On the inner end of a rover's wheel shaft, two ball bearings and a spacer have to be clamped against a shoulder and stay so through launch vibration. The shaft has an M10 x 0.75 thread with 4 mm of full form, starting at the bearing's face; that bearing's inner ring is 13.8 mm across, and its outer ring, which stands still, begins at 14.4 mm. A coupling turns 5.2 mm from the bearing's face, and the tool has to work inside a 22 mm bore. The wheel's weight doesn't pass through this part. Sixteen a year are needed, for use in vacuum.

The nut must press on the turning ring and never touch the one that stands still. So its last millimetre is turned down to a nose 12.6 mm across, well inside the 13.8 mm ring. The hexagon behind it reaches past the inner ring at its corners, but stands 1 mm clear of the bearing.

It is 4 mm thick, which uses all the full thread, 5.3 turns, and leaves 1.2 mm to the coupling. The hexagon is 13 mm across flats. Its corners are turned off at 14.5 mm, which leaves room for a thin socket in the 22 mm bore.

There is no space for a second nut or a tab washer, so thread lock secures it. I turn it from 303 stainless bar, mill the flats, then tumble and passivate it.

The model, in build123d:

```python
"""Lock nut. Its face toward the coupling is z = 0; its nose presses on the bearing at z = 4."""

from build123d import *

BEARING_ID = 10
SHOULDER_D = 12.6
NUT_D, NUT_T, NUT_AF = 14.5, 4, 13


def outline(points, plane=Plane.XZ):
    """A closed sketch through (u, v) or (u, v, corner radius)."""
    with BuildSketch(plane) as sketch:
        with BuildLine():
            Polyline(*[p[:2] for p in points], close=True)
        make_face()
        for u, v, radius in (p for p in points if len(p) == 3):
            fillet(sketch.vertices().sort_by_distance((u, v, 0))[0], radius)
    return sketch.sketch


with BuildPart() as nut:
    revolve(outline([(BEARING_ID / 2, 0), (NUT_D / 2, 0), (NUT_D / 2, NUT_T - 1), (SHOULDER_D / 2, NUT_T - 1), (SHOULDER_D / 2, NUT_T), (BEARING_ID / 2, NUT_T)]), Axis.Z)
    with BuildSketch():
        RegularPolygon(NUT_AF / 2, 6, major_radius=False)
    extrude(amount=NUT_T, mode=Mode.INTERSECT)

result = nut.part
```
